Behind each motor of a school robot car, a magnet spins past sensors on a small circuit board. Both need a cover against fingers and coarse dirt. Heights are from the motor's end face, along its axis.

- Motor can: 24.4 mm diameter.
- Board: 23 mm diameter, from 3 to 4.6 mm high; under the connector it is 16 mm wide and reaches 14.5 mm from the axis. Two tabs, 3 mm wide, stand 0.6 mm out of its edge, at 90° to the connector.
- Connector: 15.94 mm wide, up to 8.1 mm high, leaving radially to 15.3 mm from the axis. The plug's latch, 4 mm wide, hooks on its roof and needs room up to 10.9 mm.
- Magnet and shaft: 12 mm diameter, up to 10 mm high, at 11,200 rpm.
- An identical motor faces this one; each side has 18.2 mm of length. Up to 14 mm radius is free.
- Fitted by hand, without tools.
- Dry use; no load beyond handling.
- 12,000 a year.

A cup pushed on from behind covers the magnet and the board's top, and the board's two tabs can hold it. PP bends without cracking, and 12,000 a year justifies a mould.

The bore centres on the board with 0.2 mm play on the diameter. Each tab then overlaps the wall by about 0.5 mm. Ramps at 20° spread the wall over the tabs, which drop into eyes 4 mm wide and 2 mm high as the mouth meets the can.

The connector needs a notch, which runs out through the mouth so that the cap can slide over it. It also opens the ring, so the wall spreads more easily. A narrower step above it, up to 10.9 mm, lets the plug's latch lift.

Under the board, the notch leaves a slot 3 mm high and nearly 17 mm wide. No finger gets in, but coarse dirt could reach the board's soldered side, so the cap alone would miss that need. A soft foam strip 16 mm long, 6 mm wide and 4 mm thick closes the slot. Before the cap goes on, the strip is pressed in between motor and board until it is flush with the motor's side. There it is squeezed by 1 mm, which holds it, and only about 0.4 mm stays open at each end. At the strip's ends the motor's round face reaches just 9.2 mm out, so 3 mm of the width rest on it; a strip only 3 mm wide would hang free there. The strip is a separate piece cut from sheet, and the program builds the cap only.

The cap is 15.3 mm long, which leaves 2.9 mm of its share of the room and 4 mm over the spinning shaft. Walls are about 1.4 mm with 1° of draft. The core forms the notch, and two slides form the eyes.

The part in FreeCAD (millimetres):

```python
"""Encoder cap. Covers magnet and board. Its notched wall spreads over the board's ears and latches as its mouth meets the can."""

import FreeCAD as App
import Part
from FreeCAD import Vector
from math import radians, tan

TAIL_BOSS_H = 3
BOARD_D = 23
BOARD_T = 1.6
BOARD_TOP = TAIL_BOSS_H + BOARD_T
CAP_D, CAP_L = 26.2, 15.3
CAP_T, CAP_DRAFT, CAP_LEAD_IN, CAP_PLAY, WINDOW_PLAY = 1.3, 1, 0.3, 0.2, 0.3  # the cap's play is on the diameter
EAR_H = 0.6
EYE_W, EYE_PLAY, RAMP_L, RAMP_ANGLE = 4, 0.2, 2.4, 20
SOCKET_W = 15.94
SOCKET_H = 3.48
LATCH_W = 4
LATCH_H = 2.8


def blend(solid, z, radius):
    """Rounds the circular edge of the solid at this height."""
    return solid.makeFillet(radius, [e for e in solid.Edges if abs(e.CenterOfMass.z - z) < 0.001])


def trapezoid(width, height, draft, x):
    """Upright trapezoid across x, standing on z = 0, its sides leaning in by the draft angle."""
    low, high = width / 2, width / 2 - height * tan(radians(draft))
    return Part.Face(Part.makePolygon([Vector(x, -low, 0), Vector(x, low, 0), Vector(x, high, height),
                                       Vector(x, -high, height), Vector(x, -low, 0)]))


def cap_bore(z):
    """Radius of the cap's drafted bore, which the board centres."""
    return (BOARD_D + CAP_PLAY) / 2 + (BOARD_TOP - z) * tan(radians(CAP_DRAFT))


def cap_eye():
    """Outline of the eyes for the board's ears, seen along y."""
    x = EYE_W / 2
    low, high = TAIL_BOSS_H - EYE_PLAY, BOARD_TOP + EYE_PLAY
    return Part.Face(Part.makePolygon([Vector(-x, 0, low), Vector(x, 0, low), Vector(x, 0, high),
                                       Vector(-x, 0, high), Vector(-x, 0, low)]))


def cap_body():
    """The cap's outer shape."""
    body = Part.makeCone(CAP_D / 2, CAP_D / 2 - CAP_L * tan(radians(CAP_DRAFT)), CAP_L)
    return blend(body, CAP_L, CAP_T)


depth, eye = CAP_L - CAP_T, cap_eye()
cap = cap_body()

room = Part.makeCone(cap_bore(CAP_LEAD_IN), cap_bore(depth), depth - CAP_LEAD_IN, Vector(0, 0, CAP_LEAD_IN))
room = blend(room, depth, CAP_T / 2)
lead_in = Part.makeCone(cap_bore(CAP_LEAD_IN) + CAP_LEAD_IN, cap_bore(CAP_LEAD_IN), CAP_LEAD_IN)
cap = cap.cut(room.fuse(lead_in))

# notch for the socket and the plug's latch; a foam strip closes it under the board
for width, over in ((SOCKET_W, WINDOW_PLAY), (LATCH_W, LATCH_H)):
    height = BOARD_TOP + SOCKET_H + over
    notch = trapezoid(width + 2 * (WINDOW_PLAY + height * tan(radians(CAP_DRAFT))), height, CAP_DRAFT, 0)
    cap = cap.cut(notch.extrude(Vector(CAP_D, 0, 0)))

# ramps that lead the ears in
ramps = trapezoid(BOARD_D + 2 * (EAR_H + EYE_PLAY), RAMP_L, RAMP_ANGLE, -EYE_W / 2)
cap = cap.cut(ramps.extrude(Vector(EYE_W, 0, 0)))
cap = cap.cut(eye.translated(Vector(0, -CAP_D, 0)).extrude(Vector(0, 2 * CAP_D, 0)))

result = cap.removeSplitter()
Part.show(result)
```
